Joins the two servos of a robot's leg: it is swung by the first and carries the second. 60 a year; no added screws.

Datum: the first servo's upright axis, at mid-height.

- First servo: 27 mm tall over its horn. Its case is 24 mm wide and ends 9 mm ahead, with corners of 9 mm radius; the part swings 70° to each side. The horn faces down, 13.5 mm below, 18 mm across, with four 4 mm holes on a 12 mm circle. On top, a pivot pin with a 5 mm head sits between 15.6 and 18 mm up. Its collar and a 9 mm clip lie under the head, from 13.6 mm up.
- Second servo: its axis is level, across the leg, 37 mm ahead. The case is 24 mm high, from 13.5 mm right to 10.5 mm left, and begins 10 mm ahead. Left and right flanges, 2 mm thick and 6 mm long, have 4 mm holes 6 mm apart, 13 mm ahead. Recesses above and below start 21.8 mm ahead and close 6 mm left.
- A plug 7.8 × 3.4 mm must pass forward beside the second servo.
- A 40 × 4 mm O-ring must meet obstacles before the servo does.
- Loads: 0.39 N m about the axis; 3.5 N upward, 123 mm ahead.

Fork, wheel and snap latches in one piece suit resin printing at 60 a year. It prints with the wheel level, and the pin's seat is reamed afterwards.

The fork opens 29.1 mm for a 27 mm servo. It slides on 1.6 mm low, clear of its 1.5 mm studs, and is lifted on to the horn without being spread. At stall each of the four studs carries 0.39 N m / (4 × 6 mm) = 16 N. Crush ribs on their flanks remove the lash.

The second servo slides in 1.6 mm to the right and is pressed over on to four studs, three in one flange and one in the other. Two latches 1.2 mm thick then hook into its recesses. The lower is 12 mm long and bends 0.8 mm, the upper 8.5 mm and 0.5 mm, so they see 1.0 % and 1.25 % strain.

The wheel, 42 mm across, holds the O-ring 24 mm from the leg's axis; the servo's corners are at 18 mm. A window of 4.2 × 8.6 mm passes the plug.

The model, in FreeCAD:

```python
"""Yaw bracket. Built round the yaw axis: a fork on the yaw servo, and a wheel that takes the pitch servo's tail.

The fork slides on low and is lifted on to the horn. The pitch servo slides in to the right and is pressed over on to four ribbed studs, where two latches keep it."""

import math

import FreeCAD as App
import Part
from FreeCAD import Vector

THIGH = 37  # yaw axis to pitch axis
SLIP = 0.15  # a side, printed pocket round a bought part
FREE = 0.3  # between faces that move past each other
UNREAMED = 0.04  # seats that are reamed are drawn so much small, and print 0.1 to 0.2 smaller still
STUD_H, STUD_D, STUD_RAMP = 1.5, 3.6, 0.6  # studs in the servo's rivet holes; their core stays clear of the hole
STUD_CRUSH = 0.2  # their ribs stand so far into the hole's wall, 0.1 to 0.3 as printed, and are crushed to its size
STUD_RIB_R, STUD_RIB_SPREAD = 0.35, 22  # two ribs on each flank, so many degrees to either side of the load
SHIFT = STUD_H + 0.1  # a part slides in so far aside, clear of its studs, and is then pressed on to them
HOOK_SPARE = 0.3  # a servo's hooks snap in so far before it is home on its studs
LEAD_IN = 0.3
SERVO_W, SERVO_HALF = 24, 13.5
SERVO_TAIL = 27
CASE_TOP = 10.5
FLANGE_L, FLANGE_T = 6, 2
RIVET_D, GRID = 4, 6  # the servo maker's rivet holes and their grid
FLANGE_HOLE_X = FLANGE_L / 2 - SERVO_TAIL
HORN_D = 18
RECESS_X = (-15.2, -4)
RECESS_END = 6
LARGE_RING = (40, 4)
STRETCH = 0.3  # a groove's root stands so far outside the ring's bore
WHEEL_R, WHEEL_BORE_R, WHEEL_W, WHEEL_WEB, WHEEL_BLEND = 21, 18.8, 6.5, 2.5, 1.4
INNER_WHEEL_X = 17
FORK_GAP = SHIFT + 0.5  # on a fork's idler side, for its way on to the horn's holes and for the pin's collar and clip
CHEEK_R, CHEEK_TOP = 11.3, 18
HORN_CHEEK_R, CHEEK_BOTTOM = 9.5, -16.5
BRACKET_WEB_X = 12.4
STUD_EAR_X, STUD_EAR_T = 10.4, 2  # the two ears that carry the pitch servo's studs
LATCHES = ((12, 0.8), (8.5, 0.5))  # under and over the pitch servo, to keep it on its studs: length, reach
LATCH_W, LATCH_T, LATCH_FILLET, LATCH_LAND, LATCH_RAMP = 8, 1.2, 0.5, 1.4, 1.2
WIRE_WINDOW = (14, 5, 4.2, 8.6)  # y, z, width, height: it passes the lead's plug
IDLER_D = 5
ORIGIN, Z_AXIS = Vector(0, 0, 0), Vector(0, 0, 1)


def block(xs, ys, zs):
    """A box between two x, two y and two z."""
    size = [abs(b - a) for a, b in (xs, ys, zs)]
    return Part.makeBox(*size, Vector(min(xs), min(ys), min(zs)))


def both(half):
    return (-half, half)


def across_x(x):
    """Stands a shape drawn about z on the yz plane at x."""
    return App.Placement(Vector(x, 0, 0), App.Rotation(Vector(1, 1, 1), 120))


def across_y(x, y, z):
    """Turns a shape that stands up along z to point along -y."""
    return App.Placement(Vector(x, y, z), App.Rotation(Vector(1, 0, 0), 90))


def seat(z, d, depth, mouth=LEAD_IN):
    """A hole down from z, with a lead-in at its mouth."""
    hole = Part.makeCylinder(d / 2, depth, Vector(0, 0, z - depth))
    return hole.fuse(Part.makeCone(d / 2, d / 2 + mouth + LEAD_IN, mouth + LEAD_IN, Vector(0, 0, z - mouth)))


def reamed_seat(z, d, depth):
    return seat(z, d - UNREAMED, depth)


def groove(x, ring):
    bore, cord = ring
    torus = Part.makeTorus(bore / 2 + STRETCH + cord / 2, cord / 2)
    return torus.transformed(across_x(x).toMatrix())


def wheel(x):
    """The rim and the dished web that carry a large ring."""
    low = Vector(0, 0, -WHEEL_W / 2)
    part = Part.makeCylinder(WHEEL_R, WHEEL_W, low).cut(Part.makeCylinder(WHEEL_BORE_R, WHEEL_W, low))
    part = part.makeFillet(0.5, [e for e in part.Edges if isinstance(e.Curve, Part.Circle)])
    part = part.fuse(Part.makeCylinder(WHEEL_BORE_R + 0.5, WHEEL_WEB, Vector(0, 0, -WHEEL_WEB / 2)))
    corners = [e for e in part.Edges if isinstance(e.Curve, Part.Circle)
               and abs(e.Curve.Radius - WHEEL_BORE_R) < 0.01
               and abs(abs(e.Curve.Center.z) - WHEEL_WEB / 2) < 0.01]
    part = part.makeFillet(WHEEL_BLEND, corners)
    return part.transformed(across_x(x).toMatrix())


def stud():
    """A stud for a rivet hole, with crush ribs that make it tight along x. It stands on z = 0."""
    crest, tip = RIVET_D / 2 + STUD_CRUSH, STUD_D / 2 - 0.05
    core, rib_x = STUD_D / 2, crest - STUD_RIB_R
    # Half the angle that a rib takes up on the core
    half = math.degrees(math.acos((core**2 + rib_x**2 - STUD_RIB_R**2) / (2 * core * rib_x)))

    def at(r, angle):
        return Vector(r * math.cos(math.radians(angle)), r * math.sin(math.radians(angle)), -0.5)

    turns = [-STUD_RIB_SPREAD, STUD_RIB_SPREAD, 180 - STUD_RIB_SPREAD, 180 + STUD_RIB_SPREAD, 360 - STUD_RIB_SPREAD]
    edges = []
    for turn, following in zip(turns, turns[1:]):
        edges.append(Part.Arc(at(core, turn - half), at(crest, turn), at(core, turn + half)).toShape())
        edges.append(Part.Arc(at(core, turn + half), at(core, (turn + following) / 2), at(core, following - half)).toShape())
    part = Part.Face(Part.Wire(edges)).extrude(Vector(0, 0, STUD_H + 0.5))
    ramp = [Vector(tip, 0, STUD_H), Vector(2 * crest - tip, 0, STUD_H - 2 * STUD_RAMP), Vector(2 * crest - tip, 0, STUD_H)]
    return part.cut(Part.Face(Part.makePolygon(ramp + ramp[:1])).revolve(ORIGIN, Z_AXIS, 360))


def flange_studs():
    """For a flange's three holes, which lie along y: the outer studs are tight along x, the middle one across."""
    one = stud()
    return [one.translated(Vector(0, y, 0)) for y in both(GRID)] + [one.rotated(ORIGIN, Z_AXIS, 90)]


def horn_studs():
    """For the horn's four holes, each tight along the circle."""
    one = stud().rotated(ORIGIN, Z_AXIS, 90).translated(Vector(GRID, 0, 0))
    return [one.rotated(ORIGIN, Z_AXIS, turn) for turn in (45, 135, 225, 315)]


def cheek(r, z0, z1):
    """One side of the fork, rounded on its outer face."""
    a, b, c, d = Vector(0, r, z0), Vector(0, -r, z0), Vector(INNER_WHEEL_X, -r, z0), Vector(INNER_WHEEL_X, r, z0)
    outline = Part.Wire([
        Part.Arc(a, Vector(-r, 0, z0), b).toShape(),
        Part.makeLine(b, c),
        Part.makeLine(c, d),
        Part.makeLine(d, a),
    ])
    part = Part.Face(outline).extrude(Vector(0, 0, z1 - z0))
    outer = max(z0, z1, key=abs)
    rim = [e for e in part.Edges
           if abs(e.CenterOfMass.z - outer) < 0.01 and e.CenterOfMass.x < INNER_WHEEL_X - 1]
    return part.makeFillet(1.6, rim)


top, side = SERVO_HALF + FORK_GAP, SERVO_W / 2 + SLIP
web_end, stud_x = THIGH - SERVO_TAIL + FLANGE_L - SLIP, THIGH + FLANGE_HOLE_X
tongue_y = (FLANGE_T - SERVO_HALF, CASE_TOP - FLANGE_T - SHIFT - SLIP)
servo_y = (-SERVO_HALF - SHIFT - SLIP, CASE_TOP + SLIP)
on_horn, in_flange, single = horn_studs(), flange_studs(), stud()

# A half-round seat centres the horn
horn_seat = block((5, BRACKET_WEB_X), both(CASE_TOP - FLANGE_T - FREE), (-SERVO_HALF, -CASE_TOP - 0.5))
horn_seat = horn_seat.cut(Part.makeCylinder(HORN_D / 2 + SLIP, 3, Vector(0, 0, -SERVO_HALF)))
bracket = cheek(CHEEK_R, top, CHEEK_TOP).fuse([
    cheek(HORN_CHEEK_R, CHEEK_BOTTOM, -SERVO_HALF),
    horn_seat,
    wheel(INNER_WHEEL_X),
    block((BRACKET_WEB_X, INNER_WHEEL_X), tongue_y, (-SERVO_HALF, top)),
]).removeSplitter()

# Window for the pitch servo, and slots for its flanges
bracket = bracket.cut(block((web_end, THIGH), servo_y, both(side)))
bracket = bracket.cut(block((STUD_EAR_X - 1, THIGH), (servo_y[0], tongue_y[0]), both(side)))
bracket = bracket.cut(block((STUD_EAR_X - 1, THIGH), (tongue_y[1], servo_y[1]), both(side)))

# Three studs in its right flange, and one in the lower hole of its left flange
bracket = bracket.fuse([
    block((STUD_EAR_X, BRACKET_WEB_X), (tongue_y[0], tongue_y[0] + STUD_EAR_T), both(1.5 * GRID)),
    block((STUD_EAR_X, INNER_WHEEL_X), (servo_y[1], servo_y[1] + STUD_EAR_T), (-1.5 * GRID, -0.5 * GRID)),
]).removeSplitter()
right, left = across_y(stud_x, tongue_y[0], 0), across_y(stud_x, servo_y[1], -GRID)
studs = [one.transformed(right.toMatrix()) for one in in_flange] + [single.transformed(left.toMatrix())]
bracket = bracket.fuse(studs).removeSplitter()

# Each latch's hook stands before the floor of a plug recess; the wheel's web stops the latch before it is bent too far
catch, edge = THIGH + RECESS_X[0] + FREE, RECESS_END - HOOK_SPARE
tip, back = catch + LATCH_LAND + LATCH_RAMP, side + LATCH_T
for s, (length, reach) in zip((-1, 1), LATCHES):
    root = catch - length
    bracket = bracket.cut(block((root, INNER_WHEEL_X + WHEEL_WEB), (edge - LATCH_W - 0.6, tongue_y[1]),
                                (s * (CASE_TOP + 0.5), s * (back + reach))))
    outline = [(root, side - LATCH_FILLET), (root + LATCH_FILLET, side), (catch, side), (catch, SERVO_W / 2 - reach), (catch + LATCH_LAND, SERVO_W / 2 - reach),
               (tip, side + 0.1), (tip, back), (root + LATCH_FILLET, back), (root, back + LATCH_FILLET)]
    points = [Vector(x, edge, s * z) for x, z in outline]
    latch = Part.Face(Part.makePolygon(points + points[:1])).extrude(Vector(0, -LATCH_W, 0))
    bends = [e for e in latch.Edges if all(root + 0.1 < v.X < root + 1 for v in e.Vertexes)]
    latch = latch.makeFillet(2 * LATCH_FILLET, bends)
    bracket = bracket.fuse(latch).removeSplitter()

y, z, width, height = WIRE_WINDOW
window = block((INNER_WHEEL_X - WHEEL_W / 2, INNER_WHEEL_X + WHEEL_W / 2),
               (y - width / 2, y + width / 2), (z - height / 2, z + height / 2))
window = window.makeFillet(0.8, [e for e in window.Edges if abs(e.Length - WHEEL_W) < 0.01])
bracket = bracket.cut(window)
bracket = bracket.cut(groove(INNER_WHEEL_X, LARGE_RING))

bracket = bracket.fuse([one.translated(Vector(0, 0, -SERVO_HALF)) for one in on_horn]).removeSplitter()
bracket = bracket.cut(Part.makeCylinder(2.5, 5, Vector(0, 0, -SERVO_HALF - 5)))  # over the horn screw
bracket = bracket.cut(reamed_seat(CHEEK_TOP, IDLER_D, CHEEK_TOP - top))

result = bracket
Part.show(result)
```
